A wrist motor turns at up to 4,550 rpm and must drive a 20-tooth pulley at its own speed through a 9 mm wide HTD belt of 5 mm pitch. Design the pulley for the motor's end. The shaft is 14 mm in diameter and ends 30 mm from the motor's face, with a 5 mm key from 9 to 29 mm. A mounting plate covers the first 5 mm, the belt runs from 9.5 to 18.5 mm, and the inside of a cover is at 32.5 mm. The driven pulley has one flange, on the side toward the motor plate. Peak torque is 3.8 N m, with frequent reversals, and the shaft has no thread in its end. 300 robots a year take one each.

Equal speed asks for 20 teeth here as well. I turn the pulley from 6061-T6, which keeps the rotor light for its reversals, then mill the grooves and broach the keyway.

The toothed part is 10.5 mm wide for the 9 mm belt. It has one flange, 38 mm across, on the outer side. The driven pulley guards the other edge, so the belt is held both ways and can still be slid on.

With no thread in the shaft, the pulley needs its own grip. A 32 mm hub beyond the flange takes two M4 set screws at right angles, one on the key and one on the shaft. The hub ends 29 mm from the motor's face, inside the cover. Under the tooth grooves 3.9 mm of metal remains over the keyway. The key's side is pressed with less than 20 MPa.

The part in build123d (millimetres):

```python
"""J5 motor pulley. The motor's face is at z = 78, and its shaft points up."""

import math
from collections import namedtuple
from functools import cache
from build123d import *

STOCK = 3
BREAK, CAST_BREAK = 0.3, 1  # of a cut edge that a hand can meet; the second where it follows a cast outline, which scatters
PITCH = {3: 0.5, 4: 0.7, 5: 0.8, 6: 1, 8: 1.25, 10: 1.5, 12: 1.75}
TAP_DRILL = {3: 2.5, 4: 3.3, 5: 4.2, 6: 5, 8: 6.8, 10: 8.5, 12: 10.2}
CENTRE = ((0, 0),)
Flat = namedtuple("Flat", "name face box corner stock", defaults=(10, STOCK))  # a milled pad
Spot = namedtuple("Spot", "name face points d rough stock island", defaults=(0, STOCK, 0))  # a round seat face
Spigot = namedtuple("Spigot", "name face points d height outside lead")
Slots = namedtuple("Slots", "name face ends width depth above", defaults=(0,))
Holes = namedtuple("Holes", "name face points d depth blind reamed lead", defaults=(False, False, 0))
Taps = namedtuple("Taps", "name face points size depth through lead", defaults=(0, 0))  # through: the wall that the tap drill passes
Mouths = namedtuple("Mouths", "name face points d lead", defaults=(BREAK,))  # countersinks where through holes come out
Rim = namedtuple("Rim", "name face outline")  # a chamfer round a milled face of a casting


def polar(radius, degrees, about=(0, 0)):
    return about[0] + radius * math.cos(math.radians(degrees)), about[1] + radius * math.sin(math.radians(degrees))


def point(d):
    """The length of a 140 degree drill point."""
    return d / 2 * math.tan(math.radians(20))


def radial(r, z, degrees=0, on=Plane.XY):
    """The plane that looks outward from a plane's normal, at radius r and height z."""
    return Plane(on.location * Plane((*polar(r, degrees), z), (0, 0, 1), (*polar(1, degrees), 0)).location)


Motor = namedtuple("Motor", "frame length flange pilot pilot_high circle screw shaft shaft_long key wet")  # wet: its face closes a grease room
ROLL_MOTOR = Motor(60, 126, 7, 50, 3, 70, 5, 14, 30, 5, True)  # J4
TILT_MOTOR = ROLL_MOTOR._replace(wet=False)  # J5, with flying leads
KEYWAY_DEPTH = {3: 1.4, 5: 2.3, 6: 2.8}  # in a hub, by the key's width: t2 of DIN 6885
PULLEY_TEETH = 20
PULLEY_D = 30.7
BELT_WIDTH = 9
BELT_Z = 87.5
PULLEY_END = 107
GROOVE_DEPTH, GROOVE_RADIUS, TIP_RADIUS = 2.15, 1.65, 0.55  # HTD 5M
CARTRIDGE_END = 80
COLLAR_D = 16
PULLEY_SCREW_Z = 102.5


def outline(*corners):
    """A closed sketch through (x, y) or (x, y, corner radius)."""
    with BuildSketch() as sketch:
        turn = sum(a[0] * b[1] - a[1] * b[0] for a, b in zip(corners, corners[1:] + corners[:1]))
        Polygon(*[c[:2] for c in corners[:: 1 if turn > 0 else -1]], align=None)
        for x, y, radius in (c for c in corners if len(c) == 3 and c[2]):
            fillet(sketch.vertices().sort_by_distance((x, y, 0))[0], radius)
    return sketch.sketch


def block(x0, y0, x1, y1, radius=0):
    return outline((x0, y0, radius), (x1, y0, radius), (x1, y1, radius), (x0, y1, radius))


def disc(d, *points):
    with BuildSketch() as sketch:
        with Locations(*(points or CENTRE)):
            Circle(d / 2)
    return sketch.sketch


def oblong(a, b, width):
    """A slot between two centres."""
    with BuildSketch() as sketch:
        SlotCenterPoint(((a[0] + b[0]) / 2, (a[1] + b[1]) / 2), b, width)
    return sketch.sketch


def slab(sketch, z0, z1, on=Plane.XY, draft=0, mode=Mode.ADD):
    """Extrudes a sketch from z0 to z1 over a plane; with draft it narrows toward z1."""
    start = Plane(on.origin + on.z_dir * z0, on.x_dir, on.z_dir).location * sketch
    if z1 < z0:
        start = [-face for face in start.faces()]
    extrude(start, amount=abs(z1 - z0), dir=on.z_dir * (1 if z1 > z0 else -1), taper=draft, mode=mode)


def turned(profile, on=Plane.XY, mode=Mode.ADD):
    """Revolves a profile of (diameter, z) or (diameter, z, corner radius) about a plane's normal."""
    half = outline(*[(p[0] / 2, *p[1:]) for p in profile])
    revolve((on.location * Plane.XZ.location * half).faces(), Axis(on.origin, on.z_dir), mode=mode)


def machine(*features):
    """Cuts machined features from the part that is being built."""
    cutters = []
    for f in features:
        with BuildPart(mode=Mode.PRIVATE) as cutter:
            if isinstance(f, Flat):
                slab(block(*f.box, f.corner), 0, f.stock + 1)
            elif isinstance(f, Slots):
                for a, b in f.ends:
                    slab(oblong(a, b, f.width), -f.depth, f.above)
            elif isinstance(f, Rim):
                beyond = Face(f.outline.face().outer_wire().offset_2d(1, Kind.INTERSECTION))
                slab(beyond, -CAST_BREAK - 1, 1)
                slab(beyond, -CAST_BREAK - 1, 1, draft=45, mode=Mode.SUBTRACT)
            else:
                turned(swept_by_tool(f))
        cutters += [solid.moved(f.face.location * Pos(x, y)) for x, y in getattr(f, "points", CENTRE) for solid in cutter.solids()]
    add(cutters, mode=Mode.SUBTRACT)


def swept_by_tool(f):
    """The profile that a round feature takes away."""
    if isinstance(f, Spot):
        return [(f.island, 0), (f.d, 0), (f.d, f.stock + 1), (f.island, f.stock + 1)]
    if isinstance(f, Spigot):
        return [(f.d, -f.height), (f.outside, -f.height), (f.outside, 0), (f.d - 2 * f.lead, 0), (f.d, -f.lead)]
    d = f.size if isinstance(f, Taps) else f.d
    mouth = [(d + 2 * f.lead, 0), (d, -f.lead)] if f.lead else [(d, 0)]
    if isinstance(f, Mouths):
        return [(0, 0), mouth[0], (0, -d / 2 - f.lead)]
    if isinstance(f, Taps):
        core = TAP_DRILL[d]
        if f.through and f.through <= f.depth:
            return [(0, 0), *mouth, (d, -f.depth), (0, -f.depth)]
        end = f.through or f.depth + 2 * PITCH[d]
        return [(0, 0), *mouth, (d, -f.depth), (core, -f.depth), (core, -end), (0, -end - (0 if f.through else point(core)))]
    return [(0, 0), *mouth, (d, -f.depth), (0, -f.depth - (point(d) if isinstance(f, Holes) and f.blind else 0))]


def chamfered(d, z, way_d, way_z, size=0.5):
    """The two points that break a corner: first on its face, then on its cylinder."""
    return [(d + 2 * size * way_d, z), (d, z + size * way_z)]


def keyway_reach(bore, key):
    """From the axis to the bottom of a hub's DIN 6885 keyway."""
    return bore / 2 + KEYWAY_DEPTH[key]


def keyway(bore, key, z0, z1):
    slab(block(0, -key / 2, keyway_reach(bore, key), key / 2), z0, z1, mode=Mode.SUBTRACT)


BELT_LANE = (BELT_Z - 1, BELT_Z + BELT_WIDTH + 0.5)
PULLEY_HUB_D, PULLEY_FLANGE_D, GROOVE_CENTRE = 32, 38, PULLEY_D / 2 - GROOVE_DEPTH + GROOVE_RADIUS


def pulley_profile(bore, driven):
    """Each pulley of a pair has one flange, on opposite sides of the belt."""
    z0, z1 = BELT_LANE
    if driven:
        outside = [(COLLAR_D, CARTRIDGE_END), (COLLAR_D, z0 - 1.5), (PULLEY_FLANGE_D, z0 - 1.5), (PULLEY_FLANGE_D, z0), (PULLEY_D, z0), (PULLEY_D, z1)]
    else:
        outside = [(PULLEY_D, z0), (PULLEY_D, z1), (PULLEY_FLANGE_D, z1), (PULLEY_FLANGE_D, z1 + 1.5), (PULLEY_HUB_D, z1 + 1.5), *chamfered(PULLEY_HUB_D, PULLEY_END, -1, -1)[::-1]]
    return [*outside, *chamfered(bore, outside[-1][1], 1, -1, 0.3), *chamfered(bore, outside[0][1], 1, 1, 0.3)[::-1]]


def pulley_set_screws(bore):
    """In a motor's pulley: one bears on the key, one on the shaft."""
    wall = (PULLEY_HUB_D - bore) / 2 + 1
    return [Taps("set screw", radial(PULLEY_HUB_D / 2, PULLEY_SCREW_Z, angle), CENTRE, 4, wall, wall) for angle in (0, 90)]


@cache
def belt_grooves():
    """What the HTD grooves take from the rim: round bottoms and rounded tips."""
    with BuildSketch() as teeth:
        Circle(PULLEY_D / 2)
        with PolarLocations(GROOVE_CENTRE, PULLEY_TEETH):
            Circle(GROOVE_RADIUS, mode=Mode.SUBTRACT)
        fillet([v for v in teeth.vertices() if math.hypot(v.X, v.Y) > PULLEY_D / 2 - 0.01], TIP_RADIUS)
    return disc(PULLEY_FLANGE_D) - teeth.sketch


bore = TILT_MOTOR.shaft
key = TILT_MOTOR.key
driven = False

with BuildPart() as pulley:
    turned(pulley_profile(bore, driven))
    slab(belt_grooves(), *BELT_LANE, mode=Mode.SUBTRACT)
    keyway(bore, key, CARTRIDGE_END, PULLEY_END)
    if not driven:
        machine(*pulley_set_screws(bore))

result = pulley.part
```
